Design the pinion that takes a robot's turning drive from its servo motor to a large gear. All distances are from the motor's mounting face.

- Motor shaft: 35 mm, with a shoulder at 6 mm and its end at 62 mm. It has a 10 × 8 × 50 key and an M12 thread in the end.
- Mating gear: module 2.5, 98 teeth, 20 degrees, teeth thinned by 0.08 mm. It lies between 35 and 63 mm, on centres of 157.5 mm that may be up to 0.2 mm too close.
- The motor goes in with the pinion fitted, through an 80 mm bore.

Torque is 24 N m rated and 50 N m at peak, reversing, at up to 3,600 rpm. The gear room is sealed and greased. We need 800 a year.

The centres leave a pitch diameter of 70 mm, so the pinion has 28 teeth and the ratio is 3.5. Its tip is 75 mm across and passes the 80 mm bore with 2.5 mm all round.

At 50 N m the tooth force is 50 / 0.035 = 1,430 N. Over a 28 mm face that bends the teeth to about 58 MPa, which is low; the reversing contact is what asks for hard flanks. So I take 16MnCr5: turned, broached, hobbed and case-hardened, with bore and flanks ground afterwards. These teeth are thinned by 0.08 mm too. The pair's 0.16 mm of backlash takes up 0.22 mm of centre error.

A hub carries the teeth out from the shaft's shoulder. It is 60 mm across, below the 63.75 mm root, so the hob runs out over it. The keyway goes right through for broaching and leaves 9 mm of hub above it. The whole pinion is 57 mm long and ends 1 mm beyond the shaft, so an end washer clamps the pinion and not the shaft.

The part in CadQuery (millimetres):

```python
"""J1 pinion. z = 0 is the hub's end on the shaft's shoulder, 6 mm from the motor's mounting face; z runs away from the motor."""

import math
import cadquery as cq

module, teeth, face = 2.5, 28, 28
motor, gear, collar = 96, 33, 6
shaft, key_b, in_hub = 35, 10, 3.3
edge = 0.5
BACKLASH = 0.16  # of a ground pair; it takes up 0.22 of error between the centres


def polar(r, angle):
    return r * math.cos(math.radians(angle)), r * math.sin(math.radians(angle))


def tooth_half_angle(module, teeth, r):
    """Half the angle that a 20 degree involute tooth takes up at radius r."""
    base = module * teeth / 2 * math.cos(math.radians(20))
    involute = lambda angle: math.tan(angle) - angle
    at_pitch = (math.pi / 2 - BACKLASH / (2 * module)) / teeth
    return math.degrees(at_pitch + involute(math.radians(20)) - involute(math.acos(base / max(r, base))))


def gear_outline(module, teeth):
    pitch = module * teeth / 2
    flank = [(r, tooth_half_angle(module, teeth, r)) for r in (pitch - 1.25 * module, pitch - 0.1 * module, pitch + module)]
    wire = cq.Workplane("XY")
    for k in range(teeth):
        middle = 360 * k / teeth
        up, down = [polar(r, middle - a) for r, a in flank], [polar(r, middle + a) for r, a in flank[::-1]]
        wire = wire.lineTo(*up[0]) if k else wire.moveTo(*up[0])
        wire = wire.threePointArc(up[1], up[2]).lineTo(*down[0]).threePointArc(down[1], down[2])
    return wire.close()


long = motor - gear - collar
hub_r = module * (teeth - 4) / 2
tip_r = module * (teeth + 2) / 2
bore_r = shaft / 2

pinion_profile = [
    (hub_r - edge, 0),
    (hub_r, edge),
    (hub_r, long - face),
    (tip_r - edge, long - face),
    (tip_r, long - face + edge),
    (tip_r, long - edge),
    (tip_r - edge, long),
    (bore_r + edge, long),
    (bore_r, long - edge),
    (bore_r, edge),
    (bore_r + edge, 0),
]

hub_keyway = cq.Workplane("XY").box(bore_r + in_hub, key_b, long, centered=(False, True, False))

result = (
    cq.Workplane("XZ")
    .polyline(pinion_profile)
    .close()
    .revolve(360, (0, 0), (0, 1))
    .cut(hub_keyway)
    .intersect(gear_outline(module, teeth).extrude(long))
)
```
